- Hollow shaft that feeds silicone to a dispensing needle while turning it.
- Datum: underside of the lower bearing; z up.
- Two ball bearings, 8 x 16 x 5, at z 0 to 5 and 22.5 to 27.5, with a spacer between their inner rings. Above them come a 1 mm shim, a 0.5 mm disc and a nut M8 x 0.75, 3 high.
- A fixed pressure seal for a 7 mm shaft, z 38 to 43; above it an 8.5 mm outlet.
- Belt pulley, bore 10, from z -29 up to -12.5, with two set screws at z -25.5, a quarter turn apart; 0.6 N m at most.
- The needle's adapter screws in at z -90 with an M5 thread 5 long.
- Silicone at 6 bar. One turn to and fro.
- It must come apart for cleaning without a press.
- 300 a year.

The silicone touches this shaft all the way, so it is stainless, turned from thick-walled tube. Its 4.2 mm bore is also the core size of the M5 thread, so one bore serves passage and needle adapter. The wall under the 7 mm seal is 1.4 mm.

The diameters step down toward the top: 13, 9.98, 8 and 7 mm. Pulley, bearings, nut and seal therefore all go on from above, each past smaller steps. The 13 mm shoulder carries the pulley at z -29, and the next one carries the lower bearing at z 0. The nut clamps the inner rings on slip fits, so no press is needed. Pressure on the 7 mm end pushes down with only 0.6 x 38.5 = 23 N.

The end is tapered to enter the seal's lip without cutting it. A small flat takes one of the pulley's set screws; the other bears on the round seat. The passage, 135 mm long, holds 1.9 ml that must be purged before it cures.

CAD program (CadQuery, mm):

```python
"""Needle spindle."""

import cadquery as cq

SPACER_L = 17.5
WAVE_GAP = 0.5
UPPER_BEARING = 5 + SPACER_L
BEARINGS_TOP = UPPER_BEARING + 5 + WAVE_GAP
LAND_D = 7
SPINDLE_D, SPINDLE_BORE, SPINDLE_LOW, SPINDLE_SEAT, SPINDLE_TOP = 13, 4.2, 90, 29, 45


def turned(*points):
    """Revolves an outline of (diameter, z) about the z axis."""
    return (
        cq.Workplane("XZ")
        .polyline([(d / 2, z) for d, z in points])
        .close()
        .revolve(360, (0, 0), (0, 1))
    )


SPINDLE_THREAD = (BEARINGS_TOP - 0.5, BEARINGS_TOP + 5.5)
SPINDLE_FLAT = (4.5, (0.5, 7.5))
JOURNAL_D, PULLEY_SEAT_D = 8, 9.98  # 688 bearings, g6: they slip on
SPINDLE_END = ((LAND_D - 1, SPINDLE_TOP), (LAND_D, SPINDLE_TOP - 1.2), (LAND_D, SPINDLE_THREAD[1]), (JOURNAL_D, SPINDLE_THREAD[1] - 0.5), (JOURNAL_D, 0),
               (PULLEY_SEAT_D, 0), (PULLEY_SEAT_D, -SPINDLE_SEAT))

spindle = turned((SPINDLE_BORE, SPINDLE_TOP), *SPINDLE_END, (SPINDLE_D, -SPINDLE_SEAT), (SPINDLE_D, 1 - SPINDLE_LOW), (SPINDLE_D - 2, -SPINDLE_LOW), (SPINDLE_BORE, -SPINDLE_LOW))

# threads are drawn plain, at their major diameter
spindle = spindle.cut(cq.Workplane("XY", origin=(0, 0, -SPINDLE_LOW)).circle(5 / 2).extrude(8))

flat_y, (flat_low, flat_high) = SPINDLE_FLAT
spindle = spindle.cut(
    cq.Workplane("XY", origin=(0, flat_y, flat_low - SPINDLE_SEAT))
    .box(10, 6 - flat_y, flat_high - flat_low, centered=(True, False, False))
)

result = spindle
```
